Under a mains-voltage circuit board, part of a steel floor is raised and comes close to the solder joints. It needs insulating there.

Datum: the case's front lower corner; x rearward, y across, z up.

- The raised floor's top is at z 5. It is flat from y 3 to 16.5, then rounds off into a drop at y 18.5.
- The board's underside is at z 8. It covers x 106 to 218, from y 7 across the whole step. Leads hang 1.5 mm below it.
- Insulation must reach at least 2 mm past the board's free edges and cover the rounded edge.
- It must stay put without screws, resist flame and bear the warmth of a 3000 W supply.
- One per unit, 20,000 a year.

Only 3 - 1.5 = 1.5 mm lies between the leads and the steel, so a thin film suits better than a moulded tray. I use flame-retardant polycarbonate, 0.25 mm thick and self-adhesive, which leaves 1.25 mm of air above it.

A plain rectangle of 118 x 15.5 mm does the job, cut on a steel-rule die. It runs from x 102 to 220, so it passes the board by 4 mm in front and 2 mm behind. On the near side it starts at y 3.5, beyond the wall's bend and 3.5 mm outside the board. On the far side it ends at y 19, 0.5 mm past the drop, and so covers the rounded edge. No screws or posts stand on this strip, so it needs no holes.

The model, in FreeCAD:

```python
"""Step liner. x and y run from the case's corner; z = 0 is the raised floor's top, 5 mm above that corner."""

import FreeCAD as App
import Part
from FreeCAD import Vector

LINER_T = 0.25
STEP_LINER = (102, 3.5, 220, 19)

x0, y0, x1, y1 = STEP_LINER

result = Part.makeBox(x1 - x0, y1 - y0, LINER_T, Vector(x0, y0, 0))
Part.show(result)
```
